Each leg cuff on our walking frame hangs from a bar that runs front to back on the inner side of the leg link. Datum is the link's centre line, rearward positive. Two clamp feet lie against the bar's outer face, covering 21 to 60 mm on both sides of the datum, each with an M5 screw at 52 mm. The cuff's arm lies against the opposite face from 46 to 94 mm, with M5 screws at 54 and 86; it should be able to shift rearward a little. The cuff pushes fore and aft with up to 280 N, at most 135 mm inward of the bar's middle. From the clamp feet to the leg strap there are 21 mm. The bar is close to the wearer's clothes. Four a year.

The 21 mm up to the strap decides the section: 20 × 20 slotted 6063-T6 profile, which leaves 1 mm.

The offset push bends it with 280 N × 0.135 m = 38 N m at the rear clamp. The section modulus is about 0.73 cm³, so the stress is about 52 MPa, low for this alloy.

The neighbours cover −60 to 94 mm. The bar is 172 mm long, from −65 to 107. That supports every foot fully and leaves the cuff arm 13 mm to move rearward.

The clamps use the slot on one face and the arm the slot on the opposite face, so their screws never meet although they overlap along the bar. Slot nuts take all four M5 screws and nothing is drilled. The open ends are left plain for push-in caps, which cover the sawn edges near the clothes.

The model, in CadQuery:

```python
"""Cuff bar. Z runs rearward from its front end, which lies 65 mm ahead of the link's centre line."""

import cadquery as cq

SERIES_20 = (20, 6.2, 1.8, 11, 3.4, 6.1, 4.2, 1.5)
CUFF_BAR_L = 172


def mirrored(*half):
    """A polygon from its right half."""
    return cq.Workplane("XY").polyline([*half, *[(-x, y) for x, y in half[::-1]]]).close()


def profile(series, length):
    side, slot, lip, chamber, wall, depth, core, radius = series
    half, floor = side / 2, chamber / 2 - (depth - wall)
    groove = mirrored(
        (floor, half - depth),
        (chamber / 2, half - wall),
        (chamber / 2, half - lip),
        (slot / 2, half - lip),
        (slot / 2, half),
    ).extrude(length)

    part = (
        cq.Workplane("XY")
        .box(side, side, length, centered=(True, True, False))
        .edges("|Z")
        .fillet(radius)
    )
    for turn in (0, 90, 180, 270):
        part = part.cut(groove.rotate((0, 0, 0), (0, 0, 1), turn))
    return part.cut(cq.Workplane("XY").circle(core / 2).extrude(length))


def make_cuff_bar():
    return profile(SERIES_20, CUFF_BAR_L)


result = make_cuff_bar()
```
